A toy robot's gearbox needs one double gear that serves two places on each side: four per toy, 800,000 a year. It runs free on a 2 mm steel pin. A second pin lies parallel, 10 mm away, and the mating gears turn on that one. All teeth are module 0.4, 20 degrees.

In both places the room is 5.18 mm long or a little more, and 8.1 mm in radius. Measured from its inner end, a 14-tooth pinion (shift +0.25) drives your gear. It covers 0.2 to 2.8 mm in one place and up to 2.3 in the other. In the first place it stands on a disc 15.7 mm across, which takes up the room's first 0.2 mm to within 2.15 mm of your pin's axis. Your gear in turn drives a 36-tooth wheel (shift -0.25) that lies at 3.2 to 5.2 mm in one place and 2.9 to 4.9 in the other. If a child holds the wheel, the motor puts 5 N on the teeth of that last pair. Grease once, at assembly.

The mating gears and the 10 mm between the pins settle the teeth: 36 on the driven side, shifted by -0.25, and 14 on the driving side, shifted by +0.25. Fourteen teeth would be undercut without a shift of about 0.18.

What's left is the length. A hub 0.3 mm high, a wheel face of 2 mm and a pinion of 2.6 make 4.9 mm, which fits both places with end play. The longer pinion meets at least 1.5 mm of the next wheel wherever the two gears sit. At 5 N its roots see about 20 MPa, and acetal bears some 60.

Acetal also runs well on steel. The bore is 2.15 mm, with a lead-in at the hub's end for threading it on the pin. The small hub keeps the large wheel's face off its neighbour.

Injection moulding makes both sets of teeth at once. The pin gate sits in a groove 0.6 mm deep in the hub's end, so its stub stays below the face that rubs.

CAD program (build123d, mm):

```python
"""Compound gear."""

import math
from build123d import *

SIDES = (-1, 1)  # left, right
DRAFT = 0.7
MODULE = 0.4
WHEEL_TEETH = 36
PINION_TEETH = 14
SHIFT = 0.25
ADDENDUM = 1.1
BACKLASH = 0.08
PRESSURE = math.radians(20)
GEAR_BORE = 2.15
GEAR_HUB_D = 4.2
GEAR_HUB = 0.3
WHEEL_FACE = 2
PINION_FACE = 2.6
GEAR_L = GEAR_HUB + WHEEL_FACE + PINION_FACE
BORE_LEAD = 0.2
GATE_RECESS = (1.1, 0.6, 10)


def slope(angle):
    return math.tan(math.radians(angle))


def polar(r, angle):
    return r * math.cos(math.radians(angle)), r * math.sin(math.radians(angle))


def drafted(sketch, reach, angle=DRAFT, behind=0.0):
    """The sketch drawn out along the vector reach, narrowing by angle (widening if negative), and carried on behind its plane."""
    way, solids = Vector(reach).normalized(), []
    for face in sketch.faces():
        solid = Solid.extrude(face.moved(Location(way * -behind)), Vector(reach) + way * behind)
        sides = [f for f in solid.faces() if abs(f.normal_at().dot(way)) < 0.5]
        solids.append(solid.draft(sides, Plane(face.center(), z_dir=way), angle) if angle else solid)
    return solids


def rod(start, end, d, angle=0.0):
    """A round post or hole, d across at its start and narrowing by angle."""
    line = Vector(end) - Vector(start)
    plane = Plane(start, z_dir=line)
    return Solid.make_cone(d / 2, d / 2 - line.length * slope(angle), line.length, plane) if angle else Solid.make_cylinder(d / 2, line.length, plane)


def half_tooth(teeth, shift, r):
    """Half the angle, in radians, that an involute tooth takes at radius r."""
    there = math.acos(min(MODULE * teeth / 2 * math.cos(PRESSURE) / r, 1))
    return (math.pi / 2 + 2 * shift * math.tan(PRESSURE) - BACKLASH / 2 / MODULE) / teeth + math.tan(PRESSURE) - PRESSURE - math.tan(there) + there


def teeth_outline(teeth, shift, z, first, addendum=ADDENDUM):
    """A spur gear's section at z, with a tooth at the angle first."""
    pitch = MODULE * teeth / 2
    root, tip = pitch - MODULE * (1.25 - shift), pitch + MODULE * (addendum + shift)
    foot = max(root, pitch * math.cos(PRESSURE))
    point = lambda k, side, r: (*polar(r, first + k * 360 / teeth + side * math.degrees(half_tooth(teeth, shift, r))), z)
    edges = []
    for k in range(teeth):
        for side in SIDES:
            edges.append(Edge.make_three_point_arc(*(point(k, side, r) for r in (foot, 0.55 * foot + 0.45 * tip, tip))))
            if foot > root:
                edges.append(Edge.make_line(point(k, side, root), point(k, side, foot)))
        edges += [Edge.make_line(point(k, -1, tip), point(k, 1, tip)), Edge.make_line(point(k, 1, root), point(k + 1, -1, root))]
    return Face(Wire(edges))


UP = (0, 0, 1)
WHEEL_TOOTH, PINION_TOOTH = 90, 90 + 180 / PINION_TEETH  # a wheel's tooth faces a pinion's gap


def bore_lead(z=0.0):
    """The lead-in at the end of a gear's bore that goes on the pin first."""
    return rod((0, 0, z), (0, 0, z + 2 * BORE_LEAD), GEAR_BORE + 2 * BORE_LEAD, 35)


def gate_recess(face=0.0, way=-1, reach=GEAR_HUB_D / 2):
    """A groove from a gear's bore into its thrust face, which lies at z = face and looks along way. The gate breaks off at its floor"""
    wide, deep, draft = GATE_RECESS
    with BuildSketch(Plane.XY.offset(face - way * deep)) as floor:
        with Locations((reach / 2, 0)):
            SlotCenterToCenter(reach, wide)
    return drafted(floor.sketch, (0, 0, way * deep), -draft)


with BuildPart() as gear:
    add(rod((0, 0, 0), (0, 0, GEAR_HUB), GEAR_HUB_D))
    extrude(teeth_outline(WHEEL_TEETH, -SHIFT, GEAR_HUB, WHEEL_TOOTH), WHEEL_FACE, UP)
    extrude(teeth_outline(PINION_TEETH, SHIFT, GEAR_HUB + WHEEL_FACE, PINION_TOOTH), PINION_FACE, UP)
    add(rod((0, 0, 0), (0, 0, GEAR_L), GEAR_BORE), mode=Mode.SUBTRACT)
    add(bore_lead(), mode=Mode.SUBTRACT)
    add(gate_recess(), mode=Mode.SUBTRACT)

result = gear.part
```
